The ball of a water valve turns and seals against this ring. Distances are from the ball's centre, along the pipe.
- Ball: 60 mm in diameter, turned 90 degrees by hand, so friction must be low.
- Recess: about 50.5 mm across, open at 20 mm, with its floor at 25.7 mm.
- In that floor, a groove 2.2 mm deep holds a 45 x 3 mm O-ring, which is to push the ring onto the ball.
- Waterway behind it: 38.5 mm.
- Thrust from the shut ball: 1.4 kN at 10 bar.
- Chlorinated water, up to 40 °C.
- Two per valve, 200,000 a year.

Low friction under load in chlorinated water points to PTFE. The ring is simple, so it is turned from tube, parted off and faced on its back.

It is 50.3 mm outside, a snug fit that still slides in the recess. The bore matches the 38.5 mm waterway. At 6.1 mm thick it rides 0.2 mm off the floor: the O-ring has 2.4 mm of room for its 3 mm cord, and that 20% squeeze is the spring that follows wear.

The front stands 0.6 mm out of the recess. The face is hollowed to the ball's 30 mm radius, from the bore out to 45.8 mm. The thrust over that ring's projected area, about 480 mm², gives 3 MPa.

The part in FreeCAD (millimetres):

```python
"""Seat."""

import FreeCAD as App
import Part
from FreeCAD import Vector

PORT_R = 19.25
BALL_R = 30
SEAT_R, SEAT_BORE_R, SEAT_FRONT, SEAT_BACK = 25.15, PORT_R, 19.4, 25.5

X_AXIS = Vector(1, 0, 0)

ball = Part.makeSphere(BALL_R, Vector(0, 0, 0), X_AXIS)

front = Vector(SEAT_FRONT, 0, 0)
length = SEAT_BACK - SEAT_FRONT
body = Part.makeCylinder(SEAT_R, length, front, X_AXIS)
bore = Part.makeCylinder(SEAT_BORE_R, length, front, X_AXIS)
seat = body.cut(bore).cut(ball)

result = seat
Part.show(result)
```
